We need the horizontal ties for a robot's pedestal. Four upright legs of 160 mm square steel tube, its corners rounded by 16 mm, stand at the corners of a square, with 580 mm clear between facing sides. One set of four ties runs between them with its centreline 325 mm above the floor. A second set lies directly under a 25 mm top plate whose underside is at 775 mm, and the plate is joined to it.

The robot tips the pedestal with up to 24 kN m. With its weight, that puts about 40 kN down on one upper tie, passed on by the plate. Use one piece for both levels. The hall is damp. Eight go into each pedestal, 1,600 a year.

Standard square tube, sawn to length, needs no shaping, and one length of 580 mm serves both levels. I choose S235, which welds readily, at 120 × 120 × 6 mm.

Taking the whole 40 kN at mid-span on simple supports, which is harsher than the real case, the moment is 40 × 0.58 / 4 = 5.8 kN m. On a section modulus of about 94 cm³ that is near 60 MPa, against a yield of 235. The tube is also 40 mm narrower than the legs, so its whole end meets their flat faces, inside the rounded corners.

Both ends are closed by the legs, so the air inside would expand and blow through the last weld. An 8 mm vent in the middle of one side wall lets it out. With that wall upright, the hole lies at half height, where bending stress is nil. Left open, it would let in the hall's damp air, which would rust the bare inside. So once the frame is welded and painted, a push-in rubber plug shuts each tie's 8 mm hole. I choose a ribbed one, which grips in the 6 mm wall; the kind that snaps into thin sheet would not hold.

The part in FreeCAD (millimetres):

```python
"""Rail, drawn on end: z runs along the tube from the middle of its length. In the pedestal it lies level, with the vented +x wall upright."""

import FreeCAD as App
import Part
from FreeCAD import Vector

PEDESTAL_W = 900
LEG = 160
RAIL = 120
RAIL_WALL = 6
RAIL_L = PEDESTAL_W - 2 * LEG


def rounded_bar(side, radius, length):
    """A square bar along z, centred on the origin, with rounded long edges."""
    bar = Part.makeBox(side, side, length, Vector(-side / 2, -side / 2, -length / 2))
    return bar.makeFillet(radius, [e for e in bar.Edges if e.BoundBox.ZLength > length / 2])


def tube_vent(side, wall):
    """Lets the air out during welding; a ribbed rubber plug shuts it after painting."""
    over = 0.5
    return Part.makeCylinder(8 / 2, wall + 2 + over, Vector(side / 2 + over, 0, 0), Vector(-1, 0, 0))


side = RAIL
wall = RAIL_WALL
length = RAIL_L

tube = rounded_bar(side, 2 * wall, length)
tube = tube.cut(rounded_bar(side - 2 * wall, wall, length))
tube = tube.cut(tube_vent(side, wall))

result = tube
Part.show(result)
```
